- The base of a drone's GPS mast. 1,000 a year.
- Heights are from the top of the plate it stands on.
- The plate is 2 mm thick and has four 2.9 mm holes on a 13.5 mm radius, at 45 degrees to the aircraft's axis. M2.5 x 8 screws come up from below. Their lock nuts, 5 mm across flats, cannot be reached with a spanner once the mast is up.
- The mast is a 4 mm carbon rod whose lower end stands at 10 mm.
- A collar screws on above and grips the rod. It has an M8 x 1.25 thread 11.5 mm deep and a 17 mm face that seats at 17 mm.
- A head of about 50 g sits 110 mm up; a hard landing gives it 3 g sideways.
- Outdoors, dry.

Nearly every surface is round about the mast, so I turn the foot from 6061 bar and anodise it.

The base is 34 mm across, which covers the screw circle, and slopes up to a 17 mm column that meets the collar's face. Above it stands an M8 stud with a 2 mm relief, so the collar can seat fully. A 4.1 mm bore from the top ends at 10 mm and supports 17.5 mm of rod.

The thinnest section is that relief, 6.4 mm outside and 4.1 mm inside. The head gives 1.5 N x 93 mm = 140 N mm there, or 140 / 21.4 mm³ = 6.5 MPa.

Four slots 5.2 mm wide are milled into the base and hold the nuts by their flats, so only the screws need a tool. Their floors are 2.5 mm thick. A hollow 14 mm wide and 6 mm deep from below saves weight and leaves 4 mm under the rod.

The model, in build123d:

```python
"""Mast foot."""

import math
from build123d import *

M25_CLEAR = 2.9
MAST_FIT = 4.1
FOOT_D, FOOT_RIM, FOOT_FLARE, COLUMN_D, COLUMN_H = 34, 3.5, 12, 17, 17
FOOT_SCREW_R, FOOT_SEAT, FOOT_HOLLOW = 13.5, 2.5, (14, 6)
FOOT_SEAT_W, FOOT_SEAT_R = 5.2, 13  # each seat holds its nut by the flats
STUD_D = 8
STUD_H = 10.5
MAST_SEAT = 10


def polar(radius, angle):
    return radius * math.cos(math.radians(angle)), radius * math.sin(math.radians(angle))


def outline(points, plane=Plane.XY, radius=0):
    """A closed polygon on a plane, its corners rounded."""
    area = sum(a[0] * b[1] - b[0] * a[1] for a, b in zip(points, [*points[1:], points[0]]))
    face = Face(Wire.make_polygon([(*p, 0) for p in (points if area > 0 else points[::-1])]))
    return plane * (face.fillet_2d(radius, face.vertices()) if radius else face)


def half_section(points):
    """Radius and height, to be revolved about Z."""
    return outline(points, Plane.XZ)


FOOT_SCREWS = [polar(FOOT_SCREW_R, 45 + 90 * k) for k in range(4)]
STUD_RELIEF_D, STUD_RELIEF_W = 6.4, 2

column, top, bore = COLUMN_D / 2, COLUMN_H + STUD_H, MAST_FIT / 2
with BuildPart() as foot:
    revolve(half_section([
        (0, FOOT_HOLLOW[1]), (FOOT_HOLLOW[0] / 2, FOOT_HOLLOW[1]), (FOOT_HOLLOW[0] / 2, 0), (FOOT_D / 2, 0), (FOOT_D / 2, FOOT_RIM), (column, FOOT_FLARE), (column, COLUMN_H - 0.5), (column - 0.5, COLUMN_H),
        (STUD_RELIEF_D / 2, COLUMN_H), (STUD_RELIEF_D / 2, COLUMN_H + STUD_RELIEF_W), (STUD_D / 2, COLUMN_H + STUD_RELIEF_W), (STUD_D / 2, top - 0.8), (STUD_D / 2 - 0.8, top), (bore, top), (bore, MAST_SEAT), (0, MAST_SEAT)]), Axis.Z)
    with BuildSketch(Plane.XY.offset(FOOT_SEAT)):
        with PolarLocations(FOOT_SEAT_R + 3, 4, 45):
            SlotCenterToCenter(6, FOOT_SEAT_W)
    extrude(amount=FOOT_FLARE, mode=Mode.SUBTRACT)
    with Locations(*FOOT_SCREWS):
        Hole(M25_CLEAR / 2)

result = foot.part
```
